On the front of a monitor, the plastic lip of a clamp bears on the glossy bezel. The lip is 33.5 mm wide with its side edges rounded by 1.2 mm, and it reaches 7 mm down from the shoulder that rests on the monitor's top. A screw behind the monitor, 5 mm below that shoulder, pushes toward the lip with up to 90 N. We need 200 a year of a piece that keeps the lip from scratching or sliding, and it may take up 2 mm of the clamp's opening.

The lip's flat is 33.5 - 2 x 1.2 = 31.1 mm wide, so I make the pad 31 mm wide. It is 6.5 mm high and starts at the shoulder, which keeps it 0.5 mm inside the lip's lower edge and out of sight.

That height also puts the screw's line inside the pad, 1.5 mm from its lower edge. The load then bears mainly on the lower 4.5 mm, and peaks at 2 x 90 / (31 x 4.5) = 1.3 MPa, which rubber on a bezel can stand. A pad less than 5 mm high would let the lip tip about its edge.

The material is 1 mm nitrile sheet, cut on a laser, as a strip this simple needs no tool. The corners have a 1 mm radius. The pad is glued to the lip, so that it stays there when the clamp is opened.

The part in FreeCAD (millimetres):

```python
"""Jaw pad, centred on the origin in x and y: its upper edge, at y = 3.25, lies at the shoulder. z runs from the bezel to the lip."""

import FreeCAD as App
import Part
from FreeCAD import Vector

JAW_PAD_W, JAW_PAD_L, JAW_PAD_CORNER = 31, 6.5, 1  # nitrile rubber on the bezel
PAD_T = 1  # thickness of the sheet

pad = Part.makeBox(JAW_PAD_W, JAW_PAD_L, PAD_T, Vector(-JAW_PAD_W / 2, -JAW_PAD_L / 2, 0))
corners = [
    e for e in pad.Edges
    if e.BoundBox.ZLength > PAD_T / 2
]
pad = pad.makeFillet(JAW_PAD_CORNER, corners)

result = pad
Part.show(result)
```
